A model aircraft of 0.89 kg stands on two cross frames, so each foot carries 2.2 N at rest and several times that in a rough landing. Heights are from the ground and widths from the centre line. The hub plate's underside is at 66 mm. Three M3 screws at 60.5 mm height, at 0 and ±54 mm, fasten the frame to an angle behind it. At ±69 mm, 5 mm up, run 5 mm skid tubes in rubber grommets whose groove is 7.5 mm across and 2 mm wide, with 10 mm flanges. A battery 34 mm wide and a payload hang between the legs and need 45 mm of height. Two frames are needed a year, and a skid must not drop out.

The grommet's groove asks for a 2 mm panel, and everything else lies in one plane, so a flat arch routed from glass-epoxy does the job. It springs under a landing where thin aluminium could stay bent.

The beam is 10 mm deep, which puts its underside at 56 mm and leaves room for battery and payload. The legs curve out to feet 11 mm wide, 149 mm over both. Radii of 10 mm outside and 14 mm inside ease the corner where leg bending is greatest.

Each foot is a horseshoe round the grommet with 1.75 mm of wall at its sides. Its mouth is 3.2 mm, so the 5 mm tube cannot leave. The foot ends 0.8 mm above the ground, and the rubber flange lands first. Three holes in each leg and eight in the beam save weight.

The part in FreeCAD (millimetres):

```python
"""Strut. A flat arch; x runs across the craft and y upward."""

import math

import FreeCAD as App
import Part
from FreeCAD import Vector

M3_CLEAR = 3.2
PLATE_Z = 66
LEFT, RIGHT = -1, 1
SIDES = (LEFT, RIGHT)
STRUT_T = 2
SKID_Y = 69
SKID_Z = 5
FOOT_W, FOOT_Z, FOOT_R, LEG_Z, BEAM_Z = 11, 0.8, 2, 20, 56
FOOT_MOUTH = 3.2  # narrower than the skid
LEG_OUTER, SHOULDER_R = (65, PLATE_Z), 10
LEG_INNER, CROTCH_R = (50, BEAM_Z), 14
LEG_HOLES = [(69, 30, 5.5), (66.5, 41.5, 7), (61.5, 53, 8.5)]
BEAM_HOLES, BEAM_HOLE_D = (-44, -33, -22, -11, 11, 22, 33, 44), 5
GROMMET_GROOVE = 7.5
STRUT_SCREW_YS, STRUT_SCREW_Z = (-54, 0, 54), 60.5


def strut_holes():
    legs = [(side * y, z, d) for side in SIDES for y, z, d in LEG_HOLES]
    return legs + [(y, STRUT_SCREW_Z, BEAM_HOLE_D) for y in BEAM_HOLES] + [(y, STRUT_SCREW_Z, M3_CLEAR) for y in STRUT_SCREW_YS]


def polyline(*points):
    return Part.makePolygon([Vector(x, y, 0) for x, y in points]).Edges


def leg_arc(start, end):
    """Arc that leaves start straight up and leans inward to end."""
    dx, dy = start[0] - end[0], end[1] - start[1]
    r = (dx**2 + dy**2) / (2 * dx)
    half = math.atan2(dy, r - dx) / 2
    middle = Vector(start[0] - r + r * math.cos(half), start[1] + r * math.sin(half), 0)
    return Part.Arc(Vector(*start, 0), middle, Vector(*end, 0)).toShape()


def fillet_corners(shape, points, radius):
    centres = [Vector(x, y, STRUT_T / 2) for x, y in points]
    edges = [e for e in shape.Edges if any(e.CenterOfMass.distanceToPoint(c) < 1e-3 for c in centres)]
    return shape.makeFillet(radius, edges)


outer, inner = SKID_Y + FOOT_W / 2, SKID_Y - FOOT_W / 2

# The foot is a horseshoe round the grommet, whose horns close under the skid
groove_r = GROMMET_GROOVE / 2
mouth_outer, mouth_inner = SKID_Y + FOOT_MOUTH / 2, SKID_Y - FOOT_MOUTH / 2
horn_z = SKID_Z - math.sqrt(groove_r**2 - (FOOT_MOUTH / 2) ** 2)
groove = Part.Arc(
    Vector(mouth_outer, horn_z, 0),
    Vector(SKID_Y, SKID_Z + groove_r, 0),
    Vector(mouth_inner, horn_z, 0),
).toShape()

arch = Part.Wire(
    polyline((outer, LEG_Z), (outer, FOOT_Z), (mouth_outer, FOOT_Z), (mouth_outer, horn_z))
    + [groove]
    + polyline((mouth_inner, horn_z), (mouth_inner, FOOT_Z), (inner, FOOT_Z), (inner, LEG_Z))
    + [leg_arc((inner, LEG_Z), LEG_INNER)]
    + polyline(LEG_INNER, (0, BEAM_Z), (0, PLATE_Z), LEG_OUTER)
    + [leg_arc((outer, LEG_Z), LEG_OUTER)]
)
half_strut = Part.Face(arch).extrude(Vector(0, 0, STRUT_T))
half_strut = fillet_corners(half_strut, [LEG_OUTER], SHOULDER_R)
half_strut = fillet_corners(half_strut, [LEG_INNER], CROTCH_R)
half_strut = fillet_corners(half_strut, [(outer, FOOT_Z), (inner, FOOT_Z)], FOOT_R)

strut = half_strut.fuse(half_strut.mirror(Vector(0, 0, 0), Vector(1, 0, 0))).removeSplitter()
strut = strut.cut([Part.makeCylinder(d / 2, STRUT_T + 2, Vector(y, z, -1)) for y, z, d in strut_holes()])

result = strut
Part.show(result)
```
